This part is the outer wall of the water jacket on a small still condenser. About 1,000 are needed a year.

Measure from the middle of its axis.
- End plates: flat lands at 92 mm either way, 97.6 to 102 mm in diameter. Round each land a 1 mm deep cuff of 102 mm bore locates this part from outside; the cuff's inner corner has a 0.4 mm radius.
- Two water sockets, in one line along the same side, 65 mm either way. Each has a pilot 29.8 mm in diameter and 2 mm long, and a flat 31 mm shoulder that must sit square, 49.3 mm from the axis.
- A 96 mm disc inside, halfway along, must pass through. It is cut off straight on one side, 19 mm from the axis. The shell goes on with its sockets already welded in and over the cut side, and is then turned half round.
- All joints are permanent and watertight, with no crevice on the water side. The neighbours are stainless steel 304.
- Tap water at 6.9 bar, proved at 10.4 bar, up to 100 °C.

The cuffs and lands suit a standard sanitary tube, 101.6 mm outside with a 2 mm wall, so I use that in 304, which welds to its neighbours. Its 97.6 mm bore lines up with the lands and passes the disc. The socket pilots reach in to 49.3 − 2 = 47.3 mm from the axis, inside the disc's 48 mm radius, so they pass it only over its cut side. Hoop stress at proof, away from the ports, is 1.04 × 48.8 / 2 = 25 MPa.

The tube is sawn and faced to 184 mm, square, for butt welds without a gap. A 0.3 mm chamfer on each outer edge keeps the corner off the cuff's radius.

Each port is a 30 mm hole, 0.2 mm over the pilot. Round it I mill a flat spot face, 31.4 mm across and 1.5 mm deep, because a flat shoulder would rock on a round tube. It leaves a 0.5 mm ledge fore and aft of the hole. At the sides the tube curves away below the shoulder, and the weld has to fill that gap. The finish is satin polish, after welding.

The model, in OpenSCAD:

```openscad
// Shell. Along z about its middle, ports toward +x.

$fn = 96;

LENGTH = 200;  // over the end plates' outer faces
EDGE = 0.3;  // broken edges
SHELL_D = 101.6;
SHELL_WALL = 2;
SEAM = 8;  // end plate's outer face to butt joint
PORT_PITCH = 130;
PORT_D = 30;
SEAT_D = 31.4;  // spot face that stands the socket square
SEAT_DEPTH = 1.5;
SHELL_L = LENGTH - 2 * SEAM;
SHELL_BORE = SHELL_D - 2 * SHELL_WALL;

eps = 0.01;

module tube() {
    rotate_extrude($fn = 360)
        polygon([
            [SHELL_BORE / 2, -SHELL_L / 2],
            [SHELL_D / 2 - EDGE, -SHELL_L / 2],
            [SHELL_D / 2, -SHELL_L / 2 + EDGE],
            [SHELL_D / 2, SHELL_L / 2 - EDGE],
            [SHELL_D / 2 - EDGE, SHELL_L / 2],
            [SHELL_BORE / 2, SHELL_L / 2]
        ]);
}

// Port bore and its spot face, along +x from the shell's axis
module port() {
    rotate([0, 90, 0]) {
        cylinder(d = PORT_D, h = SHELL_D / 2 + eps);
        translate([0, 0, SHELL_D / 2 - SEAT_DEPTH])
            cylinder(d = SEAT_D, h = SEAT_DEPTH + eps);
    }
}

module shell() {
    difference() {
        tube();
        for (z = [-PORT_PITCH / 2, PORT_PITCH / 2])
            translate([0, 0, z])
                port();
    }
}

shell();
```
